The two 4 mm side plates of a breaker's closing toggle turn on pins 28 mm apart, and a tie between them must keep their inner faces parallel and 8.4 mm apart, so that the 8 mm links at both ends move freely. Each plate has a 4 mm hole for it, 15.5 mm from the foot pin on the line to the knee pin. The link at the knee has a rounded end of radius 8 and an edge 8 mm from its axis, and folds up to 101° out of line with the plates, toward the tie. The toggle's thrust of about 1.8 kN runs along the plates and not through the tie; the mechanism is greased and kept indoors, and 3,000 breakers are built a year.

The tie carries no thrust, so it only has to set a distance and fit into the room that the folding link leaves. Free-cutting steel, turned and zinc plated, does that.

The body is 8.4 mm long between its shoulders, which gives the 8 mm links 0.2 of play on each side. A spigot 4.03 mm in diameter and 4 mm long at each end is pressed into the plates and ends flush with their outer faces. No head or nut stands out there.

The body is 6 mm in diameter, which leaves a shoulder 1 mm wide round each spigot for the plate to seat on. When the knee is folded to 101°, the link's axis passes 12.5 × sin 79° = 12.3 mm from the tie's centre. Less 8 for the link and 3 for the tie, 1.3 mm stays free. An 8 mm body would leave only 0.3.

The model, in CadQuery:

```python
"""Toggle spacer."""

import cadquery as cq

PRESS = 0.03
END_PLAY = 0.2

CRANK_T = 4
LINK_T = 8
FORK_IN = LINK_T / 2 + END_PLAY

d = 6
plate = CRANK_T
lead = 0.3

tie = (
    cq.Workplane("XY")
    .cylinder(2 * (FORK_IN + plate), (4 + PRESS) / 2)
    .faces("<Z or >Z")
    .edges()
    .chamfer(lead)
    .union(cq.Workplane("XY").cylinder(2 * FORK_IN, d / 2))
)

result = tie
```
